The forearm of a six-axis collaborative arm, built 150 times a year, joins the elbow to the wrist and hides the wires between them. With x along the forearm from the point where the elbow's axes cross, it is screwed to the elbow's output at x = 138.5 (60 mm pilot, eight M4 on 50 mm, facing +x) and to the wrist's at x = 420, y = -83.5 (44 mm pilot, six M3 on 35 mm, facing -y); each output also has a hole for a 3 mm dowel on its screw circle, midway between two screws; seal lips run on its faces at x = 114 and y = -64, at radii of 44.5 and 35.5 mm, and the reducers' noses, 74 and 55 mm across, reach in behind those faces. The wrist and tool swing about x = 420, y = 0 with a reach of 185 mm, and of 49 mm toward -y, and the elbow's drive can load the part with 82 N m.

The two outputs stand at right angles and the wrist needs the space on the axis, so the arm must crank aside. It leaves the elbow hub, bends, and runs at about y = -83 to the wrist hub, clear of the swinging tool.

A hollow, curved shape at 150 a year suits a sand casting in A356 with one core, which also makes the wire channel. The beam's walls are 4 mm and its sides have 1.5° of draft. The beam tapers from about 56 × 88 mm at the elbow to 38 × 66 mm at the wrist. In its slimmest stretch 82 N m gives about 10 MPa, so castability sets the wall, not strength.

Only the hubs are milled, from both sides: seal face, recess, pilot and a 6 mm web with its screw holes. A 20 mm hole in each web passes the wires, a 3 mm dowel hole sets the angle, and the hubs' open ends let a screwdriver in and take lids.

CAD program (FreeCAD, mm):

```python
"""Forearm."""

import math
import FreeCAD as App
import Part
from FreeCAD import Vector

PITCH = {2.5: 0.45, 3: 0.5, 4: 0.7, 5: 0.8, 6: 1.0, 8: 1.25, 10: 1.5}
TAP_DRILL = {2.5: 2.05, 3: 2.5, 4: 3.3, 5: 4.2, 6: 5.0, 8: 6.8, 10: 8.5}
CLEARANCE = {2.5: 2.9, 3: 3.4, 4: 4.5, 5: 5.5, 6: 6.6, 8: 9.0, 10: 11.0}
TAP_RUN_OUT = 3  # pitches of drilled hole under a blind thread
LEAD = 0.5  # lead-in chamfer
FOREARM_L = 420
LINK_FACE = 16
DOWEL_D = 3
CAST_WALL = 4
CAP_THREAD = 6.5
HUB_WALL = 8
HUB_PILOT = 6
HUB_BOSS = 8
HUB_HOLE = 20
HUB_EDGE = 3


class JointSize:
    """The sizes of the module at one end of the forearm."""

    def __init__(self, radius, seat_a, seat_b, gear_body_d, out_d, out_z, out_pcd, out_m, out_screws, web):
        self.radius = radius
        self.seat_a = seat_a
        self.seat_b = seat_b
        self.gear_body_d = gear_body_d
        self.out_d = out_d
        self.out_z = out_z
        self.out_pcd = out_pcd
        self.out_m = out_m
        self.out_screws = out_screws
        self.web = web
        self.hub_r = radius + 0.5
        self.lid_screw_r = self.hub_r - HUB_WALL - 1.5


ELBOW = JointSize(radius=46.5, seat_a=80, seat_b=98, gear_body_d=74,
                  out_d=60, out_z=40.5, out_pcd=50, out_m=4, out_screws=8, web=6)
WRIST = JointSize(radius=37.5, seat_a=48, seat_b=101, gear_body_d=55,
                  out_d=44, out_z=35.5, out_pcd=35, out_m=3, out_screws=6, web=6)
LINK_DRAFT = 1.5
FOREARM_ROWS = [(145, -6, -90, 56, 88, 16), (148, -31, -77, 58, 86, 22), (167, -58, -46, 56, 80, 24), (204, -75, -15, 50, 72, 22),
                (255, -81, -2, 44, 66, 17), (310, -83, 0, 41, 63, 14), (365, -84, 0, 39, 63, 13), (412, -85, 0, 38, 66, 12)]
FOREARM_HUBS = [(ELBOW, App.Placement(Vector(ELBOW.seat_b, 0, 0),
                                      App.Rotation(Vector(0, -1, 0), Vector(0, 0, -1), Vector(1, 0, 0))), 78),
                (WRIST, App.Placement(Vector(FOREARM_L, -WRIST.seat_a, 0),
                                      App.Rotation(Vector(-1, 0, 0), Vector(0, 0, -1), Vector(0, -1, 0))), 59)]


def polar(r, degrees):
    return r * math.cos(math.radians(degrees)), r * math.sin(math.radians(degrees))


def bolt_circle(pcd, count, start=0):
    return [polar(pcd / 2, start + 360 * k / count) for k in range(count)]


def turned(points, plane):
    """A solid of revolution about the plane's normal, from its half section as (radius, z)."""
    corners = [Vector(r, 0, z) for r, z in points]
    face = Part.Face(Part.makePolygon(corners + corners[:1]))
    solid = face.revolve(Vector(0, 0, 0), Vector(0, 0, 1), 360)
    return solid.transformed(plane.toMatrix())


def holes(spots, d, top, depth, plane):
    """Cylinders for round holes, from the level top of the plane against its normal."""
    return [Part.makeCylinder(d / 2, depth, Vector(x, y, top - depth)).transformed(plane.toMatrix())
            for x, y in spots]


def tapped(spots, m, top, depth, plane, run_out=TAP_RUN_OUT):
    return (holes(spots, m, top, depth, plane)
            + holes(spots, TAP_DRILL[m], top, depth + run_out * PITCH[m], plane))


def output_spots(s):
    return bolt_circle(s.out_pcd, s.out_screws)


def output_dowel(s):
    return [polar(s.out_pcd / 2, 180 / s.out_screws)]


def corner_arc(before, corner, after, r):
    """Start, middle and end of the arc that rounds a corner."""
    u = (before - corner).normalize()
    v = (after - corner).normalize()
    half_angle = u.getAngle(v) / 2
    reach = r / math.tan(half_angle)
    middle = (u + v).normalize() * (r / math.sin(half_angle) - r)
    return corner + u * reach, corner + middle, corner + v * reach


def link_section(x, y, heading, thickness, height, radius, wall):
    half, top = thickness / 2 - wall, height / 2 - wall
    edge = half - top * math.tan(math.radians(LINK_DRAFT))
    across = Vector(*polar(1, heading + 90), 0)
    points = [Vector(x, y, 0) + across * u + Vector(0, 0, v)
              for u, v in [(half, 0), (edge, top), (-edge, top), (-half, 0), (-edge, -top), (edge, -top)]]
    r = max(radius - wall, 3)
    edges = []
    last = points[0]
    for k in range(1, 6):
        if k == 3:
            edges.append(Part.makeLine(last, points[k]))
            last = points[k]
        else:
            start, middle, end = corner_arc(points[k - 1], points[k], points[(k + 1) % 6], r)
            edges.append(Part.makeLine(last, start))
            edges.append(Part.Arc(start, middle, end).toShape())
            last = end
    edges.append(Part.makeLine(last, points[0]))
    return Part.Wire(edges)


def link_beam(rows, wall=0.0):
    return Part.makeLoft([link_section(*row, wall) for row in rows], True, False, False, 8)


def lid_spots(s):
    return [(0, -s.lid_screw_r), (0, s.lid_screw_r)]


def hub_recess(s):
    """The machined room for the reducer's nose, as (radius, z) from the link's face inward."""
    body, pilot, step = s.gear_body_d / 2 + 1, s.out_d / 2, s.out_z - HUB_PILOT
    return [(body, LINK_FACE), (body, step), (pilot + LEAD, step), (pilot, step + LEAD), (pilot, s.out_z)]


def link_outside(rows, hubs):
    body = link_beam(rows)
    for s, seat, end in hubs:
        body = body.cut(holes([(0, 0)], 2 * s.hub_r - 2 * HUB_EDGE, end + 60, 60, seat))
        hub = turned([(0, LINK_FACE), (s.hub_r, LINK_FACE), (s.hub_r, end - 3 * HUB_EDGE), (s.hub_r - HUB_EDGE, end), (0, end)], seat)
        body = body.fuse(hub).removeSplitter()
    return body


def link_core(rows, hubs):
    """The room in a link: the beam's hollow, and the room behind each hub's lid."""
    core = link_beam(rows, CAST_WALL)
    for s, seat, end in hubs:
        web = s.out_z + s.web
        core = core.cut(holes([(0, 0)], 2 * s.hub_r - 2, web - 4, 60, seat))
        core = core.cut(holes([(0, 0)], 2 * s.hub_r + 2, end + 60, 60 + CAST_WALL, seat))
        room, face = s.hub_r - HUB_WALL, (s.out_pcd + 2 * s.out_m) / 2 + 1
        floor = [(0, web), (face, web), (face, web + 2)]
        core = core.cut(holes([(0, 0)], 2 * room, web + 3, 60, seat))
        core = core.fuse(turned([*floor, (face + 0.5, web + 2), (room, web - 3), (room, end), (0, end)], seat)).removeSplitter()
        core = core.cut(holes(lid_spots(s), HUB_BOSS, end + 4, end + 8 - web, seat))
    return core


rows = FOREARM_ROWS
hubs = FOREARM_HUBS

part = link_outside(rows, hubs).cut(link_core(rows, hubs))
for s, seat, end in hubs:
    web = s.out_z + s.web
    part = part.cut(turned([(0, LINK_FACE), *hub_recess(s), (0, s.out_z)], seat))
    part = part.cut(holes([(0, 0)], HUB_HOLE, web, s.web, seat))
    part = part.cut(holes(output_spots(s), CLEARANCE[s.out_m], web, s.web, seat))
    part = part.cut(holes(output_dowel(s), DOWEL_D, web, s.web, seat))
    part = part.cut(tapped(lid_spots(s), 3, end, CAP_THREAD + 0.5, seat))

result = part.removeSplitter()
Part.show(result)
```
